- Last pinion of a micro servo: it carries an aluminium wheel and drives the output gear.
- Datum: underside of that wheel, Z 0. The wheel is 1.4 mm thick with a 2.5 mm bore.
- Spins on a fixed, hardened and ground 1.2 mm pin at up to 590 rpm, with a film of grease.
- Output gear: 33 teeth, module 0.3, 20 degrees, profile shift -0.15, from Z 1.7 to 4.5, at 6.25 mm centres. Reduction 4.1:1.
- End stops on the pin: a gear below at Z -0.2 and a fixed boss above at Z 4.75.
- At stall it passes 0.049 N m, with 36 N on its teeth.
- A year's need is 100,000.

The output gear's 33 teeth and a 4.1:1 reduction call for 8 teeth, shifted by +0.5 against undercut. Their roots are 1.95 mm across, which leaves 0.36 mm of metal round the 1.22 mm bore.

Only 0.3 mm lies between wheel and output gear, too little for a hob to run out. So the teeth are hobbed over the whole 4.85 mm, and at the lower end their tips are turned down to 2.54 mm. That stub is a 0.04 mm press fit in the wheel, and the full teeth above it form the shoulder.

The press closes the bore a little, so under the wheel it is drilled 0.03 mm wider. The pinion then still turns freely, with 0.05 mm of end play at each end.

Brass C360 runs well on hard steel and cuts cleanly. The part is turned, drilled and sized in its bore before hobbing.

The part in build123d (millimetres):

```python
"""Pinion C. It stands on its lower end at z = 0, which is Z -0.15 in the brief."""

import math
from build123d import *

BORE_CHAMFER = 0.15
EDGE_BREAK = 0.1
MODULE = 0.3
PINION_C = (8, 0.5)
PRESSURE_ANGLE, BACKLASH, PINION_TOPPING, ROOT_ROUND = 20, 0.015, 0.1, 0.5
WHEEL_A_Z = 16.3
WHEEL_B_Z = 17.6
WHEEL_C_Z = 19.8
FACE_C = 1.4
WHEEL_BORE, STUB_PRESS, STUB_PROUD, STUB_RELIEF = 2.5, 0.04, 0.15, 0.03
RUNNING_PLAY = 0.02
PINION_A_Z, PINION_B_Z, PINION_C_Z = (z - STUB_PROUD for z in (WHEEL_A_Z, WHEEL_B_Z, WHEEL_C_Z))
PINION_C_TOP = 24.5
PIN_D = 1.2
PIN_BORE = PIN_D + RUNNING_PLAY
STANDING = (Align.CENTER, Align.CENTER, Align.MIN)


def tip_diameter(gear):
    """Pinions' tips are a little under size, which leaves a land on their teeth."""
    teeth, shift = gear
    return MODULE * (teeth + 2 + 2 * shift - 2 * PINION_TOPPING * (shift > 0))


def toothed_outline(gear):
    """Involute teeth with fully rounded roots, the first one on +X."""
    teeth, shift = gear
    alpha = math.radians(PRESSURE_ANGLE)
    pitch_r = MODULE * teeth / 2
    base_r, root_r, tip_r = pitch_r * math.cos(alpha), pitch_r + MODULE * (shift - 1.25), tip_diameter(gear) / 2
    thickness = MODULE * (math.pi / 2 + 2 * shift * math.tan(alpha)) - BACKLASH
    foot_r = max(base_r, root_r + ROOT_ROUND * MODULE)
    flank = [foot_r + (tip_r - foot_r) * f for f in (0, 0.1, 0.35, 0.65, 1)]

    def point(tooth, side, r):
        roll = math.acos(min(base_r / r, 1))
        half = thickness / (2 * pitch_r) + (math.tan(alpha) - alpha) - (math.tan(roll) - roll)
        angle = 2 * math.pi * tooth / teeth + side * half
        return r * math.cos(angle), r * math.sin(angle)

    with BuildSketch() as outline:
        with BuildLine():
            for k in range(teeth):
                Spline([point(k, -1, r) for r in flank])
                ThreePointArc([point(k, side, tip_r) for side in (-1, 0, 1)])
                Spline([point(k, 1, r) for r in flank])
                ThreePointArc(point(k, 1, foot_r), point(k + 0.5, 0, root_r), point(k + 1, -1, foot_r))
        make_face()
    return outline.sketch


def lead_in(d, z, way, size=BORE_CHAMFER):
    """The cone that eases the mouth of a hole at height z; the hole runs up from there (1) or down (-1)."""
    with BuildPart() as cone:
        with Locations(Plane((0, 0, z), z_dir=(0, 0, way))):
            Cone(d / 2 + size, d / 2, size, align=STANDING)
    return cone.part


def pinion(gear, length, bore, stub_l):
    """The teeth run its whole length, and on the stub their tips are turned down to a press fit.

    The stub's bore is drilled wider by as much as it closes when the wheel is pressed on.
    """
    tip_r, stub_r, relief_r = tip_diameter(gear) / 2, (WHEEL_BORE + STUB_PRESS) / 2, (bore + STUB_RELIEF) / 2
    with BuildPart() as body:
        with BuildSketch(Plane.XZ):
            Polygon((relief_r, 0), (stub_r - EDGE_BREAK, 0), (stub_r, STUB_PROUD), (stub_r, stub_l), (tip_r + 1, stub_l),
                    (tip_r + 1, length), (bore / 2, length), (bore / 2, stub_l), (relief_r, stub_l), align=None)
        revolve(axis=Axis.Z)
        extrude(toothed_outline(gear), length, mode=Mode.INTERSECT)
        add(lead_in(2 * relief_r, 0, 1), mode=Mode.SUBTRACT)
    return body.part


PINION_C_SIZES = (PINION_C, PINION_C_TOP - PINION_C_Z, PIN_BORE, STUB_PROUD + FACE_C)

result = pinion(*PINION_C_SIZES)
```
